This is the palm side of a pipette's handle, 12,000 a year, wiped with 70% ethanol. Heights count from the base flange it stands on, depths from the drive axis. It meets the front cover in a plane 3 mm in front of the axis. The front cover has a groove 1.1 mm under the skin and 1.5 mm deep, and barbs 4 mm wide and 0.55 mm high at heights 27.5 and 76.5 mm on both sides, their catching faces 1.8 mm in front of the seam. The barbs stand in the snaps' groove, one on each side, which takes the tongues: it runs from height 23.7 mm to the top, is at least 3.3 mm deep, and its outer wall is 11.4 mm from the middle at the lower barbs and 12.1 mm at the upper ones. A 13.8 mm column rises from the flange, with an 8 mm wide ledge 1.44 mm up. The cap sits at 95.5 mm, with pockets 1.3 mm wide and 1.45 mm high at 13.3 mm either side. A cell of 16 x 42 mm is taped inside, centred at 66 mm, its back 9.3 mm behind the axis. The whole grip may be 32 mm wide and 38 mm deep; the hand pushes down with up to 60 N.

The hand needs a shell that doesn't slip, and the cover should go on without screws. I mould it in PC-ABS with a 2.3 mm wall. Seven grooves 0.7 mm deep, 8.5 mm apart, give the palm its hold and leave 1.6 mm of wall. Inside, the wall is filled out to a flat for the cell.

Four tongues, 1.2 mm thick, reach 3 mm past the seam, with windows that catch the barbs. They are too short to bend much alone, so the cover's sides have to give as well. A lip 1.3 mm high along both edges enters the front cover's groove and lines up the skins.

Two ribs close on the column. The lower one wedges under the ledge, so the cover can't lift; a downward push goes straight into the flange. Two tabs, 1.1 mm thick, enter the cap and hold the top edge in place.

CAD program (CadQuery, mm):

```python
"""Rear cover. Heights here count from the ends of the pipette's tips, so the base flange is at 147.5 (HANDLE_Z)."""

import math
import cadquery as cq

DRAFT = 0.6
LEAN = math.tan(math.radians(DRAFT))
COLUMN_D = 13.8
SEAM_Y, WALL, HANDLE_Z, HANDLE_TOP = -3, 2.3, 147.5, 243
HANDLE = [(147, 11.6, 9, 14.5, 2.3, 2.5), (160, 11.8, 12, 14.7, 3, 2.7), (178, 12.8, 16, 15, 4, 3.2), (194, 13.7, 17.6, 15.3, 4.5, 3.5),
          (208, 14.1, 18, 15.4, 4.5, 3.5), (222, 13.8, 18, 15.4, 4.5, 3.5), (232, 13.5, 18, 15.3, 4, 3.5), (238, 13.9, 18.9, 15.9, 3.2, 3.7),
          (244, 15.2, 21.2, 18, 2.7, 4)]
GRIP_Z = [174 + 8.5 * k for k in range(7)]
TAB_T = 1.1
TAB_H = 0.9
TOP_TAB_X = 13.3
CAP_GAP = 0.2
SADDLE_T = 1.4
SADDLE_Z = 168
SNAP_Z = [175, 224]
SNAP_X = 12.4
SNAP_LEAN = 0.015
SNAP_W = 4
SNAP_Y = 1.8
REBATE = 1.1
CELL_W = 16
CELL_L = 42
CELL_Y = 9.3
CELL_Z = 213.5


def box(xs, ys, zs):
    size = [b - a for a, b in (xs, ys, zs)]
    return cq.Workplane("XY").box(*size, centered=False).translate((xs[0], ys[0], zs[0]))


def across(*outline):
    """A side view, from (y, z) corners, drawn right across the product."""
    return cq.Workplane("YZ", origin=(-50, 0, 0)).polyline(outline).close().extrude(100)


def handle_row(z):
    """The handle's sizes at a height, on smooth curves through its rows."""
    k = min(max(sum(row[0] <= z for row in HANDLE) - 1, 0), len(HANDLE) - 2)
    before, a, b, after = (HANDLE[min(max(i, 0), len(HANDLE) - 1)] for i in range(k - 1, k + 3))
    step = b[0] - a[0]
    t = (z - a[0]) / step
    return [(1 + 2 * t) * (1 - t) ** 2 * q + t * t * (3 - 2 * t) * r + step * t * (1 - t) * ((1 - t) * (r - p) / (b[0] - before[0]) - t * (s - q) / (after[0] - a[0]))
            for p, q, r, s in zip(before[1:], a[1:], b[1:], after[1:])]


def handle(wall=0):
    """The rear half of the handle; with a wall, the room under it, which reaches past the seam."""
    sections = []
    for i in range(25):
        z = HANDLE[0][0] + (HANDLE[-1][0] - HANDLE[0][0]) * i / 24 + wall / 10 * (i / 12 - 1)
        half, _, depth, _, n = handle_row(z)
        half, depth = half - wall, depth - wall
        lean, fine = depth / 40, []
        for k in range(401):
            cos, rise = math.cos(k * math.pi / 400), math.sin(k * math.pi / 400) ** (2 / n) if 0 < k < 400 else 0
            fine.append(cq.Vector((half - lean * rise) * math.copysign(abs(cos) ** (2 / n), cos), SEAM_Y + depth * rise, z))
        run = [0]
        for a, b in zip(fine, fine[1:]):
            run.append(run[-1] + (b - a).Length)
        points = [fine[0]]
        for k in range(1, 14):
            s = run[-1] * k / 14
            j = sum(r <= s for r in run) - 1
            points.append(fine[j] + (fine[j + 1] - fine[j]) * ((s - run[j]) / (run[j + 1] - run[j])))
        points.append(fine[-1])
        ways = [cq.Vector(-lean, way * depth, 0).normalized() * (run[-1] / 14) for way in (1, -1)]
        past = [p - cq.Vector(0, wall, 0) for p in (fine[-1], fine[0])] if wall else []
        skin = cq.Edge.makeSpline(points, tangents=ways, parameters=list(range(15)), scale=False)
        seam = cq.Wire.makePolygon([fine[-1], *past, fine[0]], close=False)
        sections.append(cq.Wire.assembleEdges([skin, *seam.Edges()]))
    return cq.Workplane(obj=cq.Solid.makeLoft(sections))


def cover_span():
    """A cover's length, from the base to the cap; both ends have draft."""
    return across(*[(SEAM_Y + y, HANDLE_Z + LEAN * y) for y in (-5, 30)], *[(SEAM_Y + y, HANDLE_TOP - CAP_GAP - LEAN * y) for y in (30, -5)])


def seam_lip(outside, inside, height):
    """The strips along both sides of the seam that lie between two depths under the skin."""
    heights = [152, *range(156, 230, 6), 232]
    a, b = ([(handle_row(z)[0] - depth, z) for z in heights] for depth in (outside, inside))
    strip = cq.Workplane("XZ", origin=(0, SEAM_Y, 0)).spline(a).lineTo(*b[-1]).spline(b[::-1]).close().extrude(height)
    return strip.mirror("YZ", union=True)


def by_seam(low, high, *section):
    """A block on each side of the seam, from (depth inside the snaps' groove, distance in front of the seam) corners."""
    def end(s, z):
        x = SNAP_X - SNAP_LEAN * (HANDLE_TOP - z)
        return cq.Wire.makePolygon([cq.Vector(s * (x - depth), SEAM_Y - y, z) for depth, y in section], close=True)

    return [cq.Solid.makeLoft([end(s, low), end(s, high)], True) for s in (-1, 1)]


def snaps(width, *section):
    blocks = [block for z in SNAP_Z for block in by_seam(z - width / 2, z + width / 2, *section)]
    return cq.Workplane(obj=cq.Compound.makeCompound(blocks))


def snap_windows():
    return snaps(SNAP_W + 0.4, (-20, 0), (-20, SNAP_Y), (1.6, SNAP_Y), (1.6, 0))


def saddles():
    """Two ribs close on the base's column, and the lower one wedges under its ledge"""
    room = handle(WALL - 0.5).intersect(cover_span())
    column = cq.Solid.makeCone(COLUMN_D / 2, COLUMN_D / 2 - LEAN * 30, 30, cq.Vector(0, 0, HANDLE_Z))
    ribs = [across((3.1, z), (3.1, z + SADDLE_T), (20, z + SADDLE_T + 17 * LEAN), (20, z - 17 * LEAN)) for z in (HANDLE_Z, SADDLE_Z)]
    return [rib.intersect(room).cut(cq.Workplane(obj=column)) for rib in ribs]


def cover_tabs():
    """Two tabs go up into the cap"""
    return [box((x - TAB_T / 2, x + TAB_T / 2), (SEAM_Y, SEAM_Y + 2.8), (HANDLE_TOP - 1.5, HANDLE_TOP + TAB_H)) for x in (-TOP_TAB_X, TOP_TAB_X)]


cover = handle().intersect(cover_span())
core = handle(0.7)
for z in GRIP_Z:
    groove = across((1.5, z + 0.3), (1.5, z - 0.3), (15, z - 1.8), (15, z + 0.8)).cut(core)
    cover = cover.cut(groove)

bed = box((-CELL_W / 2, CELL_W / 2), (CELL_Y, 15), (CELL_Z - CELL_L / 2, CELL_Z + CELL_L / 2))  # a flat for the cell
roots = snaps(SNAP_W + 3, (-3, 3), (1.3, 3), (1.3, 0), (1.5, -15), (-3, -15))
cover = cover.cut(handle(WALL).cut(bed).cut(roots))
cover = cover.union(seam_lip(REBATE + 0.08, WALL - 0.05, 1.3))
cover = cover.union(snaps(SNAP_W + 3, (0.1, 0), (0.1, SNAP_Y + 1.2), (1.3, SNAP_Y + 1.2), (1.3, 0)))  # tongues
cover = cover.cut(snap_windows())
for piece in cover_tabs() + saddles():
    cover = cover.union(piece)

result = cover
```
